- Hood over a machine's switchgear, which also presents the control panel to a standing operator. Datum: the deck and the column's back face, on its centreline.
- It closes on foam tape, squeezed to 2, on the deck and on the column.
- Two M5 screws hold it to the column at ±90, height 570.
- Two hinges on the deck take its rear wall, whose outer face is 246.5 behind the column. Their M5 screws sit at ±59 and ±81, height 19, and need threads in the hood.
- Separate flat plates close both sides, 240 apart outside.
- The panel is 190 × 160, with M3 screws at ±89 and ±74 from its middle. Its 156 × 126 circuit board reaches through.
- Inside, switchgear on its plate reaches 126 behind the column and 450 high; an inverter on the deck reaches 146 behind and 100 high.
- Dust-tight; 100 a year.

Joints leak powder, so rear wall, sloping desk, top and lip are one sheet. It's 1.5 mm DC01, 240 wide, cut flat by laser and bent three times. The side plates are welded on before powder coating.

The rear wall rises to 403. The desk then slopes at 37 degrees to a short top at 553, so the operator looks down on the panel. Above the tallest switchgear the desk is still about 490 high. Its length is 150 / sin 37° = 249, enough for the 160 mm panel.

A 28 mm lip turns up along the column and takes the two closing screws. The cut-out is 164 × 134: the board passes with 4 mm a side, and the panel covers the edge by 13. Press nuts go into 4.2 holes for M3 and 6.4 holes for M5, because 1.5 mm is too thin to tap.

The model, in CadQuery:

```python
"""Console body."""

import math
import cadquery as cq

SHEET, FOLD = 1.5, 3  # covers: thickness, inner bend radius
CLEAR = {3: 3.4, 4: 4.5, 5: 5.5, 6: 6.6, 8: 9, 10: 11, 12: 13.5}  # ISO 273 medium
CLINCH_HOLE = {3: 4.2, 4: 5.4, 5: 6.4}
SIDES = (1, -1)
DECK_Z = 420
COLUMN_BACK = 275
CONSOLE_W, CONSOLE_BACK, CONSOLE_KNEE, CONSOLE_TOP, CONSOLE_SLOPE, CONSOLE_LIP = 240, 520, 823, 973, 37, 28
SLOPE_L = (CONSOLE_TOP - CONSOLE_KNEE) / math.sin(math.radians(CONSOLE_SLOPE))
CONSOLE_BROW = CONSOLE_BACK - SLOPE_L * math.cos(math.radians(CONSOLE_SLOPE))
CONSOLE_SCREW = (90, 990)
HINGE_X = 70
HINGE_HOLES = (11, 19)
HOOD_GAP = 2
PANEL_CUT = (164, 134)
PANEL_SCREWS = (89, 74)


def folded(line, thickness, radius, width):
    """A folded sheet that lies to the left of a line in the YZ plane."""
    points = [cq.Vector(*p) for p in line]
    ways = [(b - a).normalized() for a, b in zip(points, points[1:])]
    near, far, bends = [], [], []
    for point, before, after in zip(points, ways[:1] + ways, ways + ways[-1:]):
        turn = before.cross(after).z
        other = point + cq.Vector(0, 0, 1).cross(before + after) * (thickness / (1 + before.dot(after)))
        near.append((point.x, point.y))
        far.append((other.x, other.y))
        if abs(turn) > 1e-9:
            inner, outer = (far[-1], near[-1]) if turn > 0 else (near[-1], far[-1])
            bends += [(inner, radius), (outer, radius + thickness)]
    sheet = cq.Workplane("YZ").polyline(near + far[::-1]).close().extrude(width / 2, both=True)
    for (y, z), r in bends:
        sheet = sheet.edges(cq.selectors.NearestToPointSelector((0, y, z))).fillet(r)
    return sheet


def grid(u, v, centre=(0, 0)):
    return [(centre[0] + a * u, centre[1] + b * v) for a in SIDES for b in SIDES]


def shifted(spots, u, v):
    return [(a - u, b - v) for a, b in spots]


HINGE_SCREW_X = [side * HINGE_X + way * HINGE_HOLES[0] for side in SIDES for way in SIDES]
HOOD_HINGE_SCREWS = [(x, DECK_Z + HINGE_HOLES[1]) for x in HINGE_SCREW_X]
CONSOLE_SCREWS = [(side * CONSOLE_SCREW[0], CONSOLE_SCREW[1]) for side in SIDES]


def console_spots(*spots):
    return shifted(spots, COLUMN_BACK, DECK_Z)


SLOPE_WAY = (0, math.sin(math.radians(CONSOLE_SLOPE)), math.cos(math.radians(CONSOLE_SLOPE)))
SLOPE_PLANE = cq.Plane(
    origin=(0, (CONSOLE_BACK + CONSOLE_BROW) / 2 - COLUMN_BACK, (CONSOLE_KNEE + CONSOLE_TOP) / 2 - DECK_Z),
    xDir=(-1, 0, 0),
    normal=SLOPE_WAY,
)
BEZEL_SCREWS = grid(*PANEL_SCREWS)

lip = COLUMN_BACK + HOOD_GAP
line = console_spots((lip, CONSOLE_TOP + CONSOLE_LIP), (lip, CONSOLE_TOP), (CONSOLE_BROW, CONSOLE_TOP), (CONSOLE_BACK, CONSOLE_KNEE), (CONSOLE_BACK, DECK_Z + HOOD_GAP))
panel = (
    cq.Sketch()
    .rect(*PANEL_CUT)
    .vertices()
    .fillet(3)
    .reset()
    .push(BEZEL_SCREWS)
    .circle(CLINCH_HOLE[3] / 2)
    .reset()
)

body = (
    folded(line, SHEET, FOLD, CONSOLE_W)
    .copyWorkplane(cq.Workplane("XZ"))
    .pushPoints(shifted(CONSOLE_SCREWS, 0, DECK_Z))
    .circle(CLEAR[5] / 2)
    .cutThruAll()
    .copyWorkplane(cq.Workplane("XZ"))
    .pushPoints(shifted(HOOD_HINGE_SCREWS, 0, DECK_Z))
    .circle(CLINCH_HOLE[5] / 2)
    .cutThruAll()
    .cut(cq.Workplane(SLOPE_PLANE).workplane(offset=SHEET).placeSketch(panel).extrude(-SHEET))
)

result = body
```
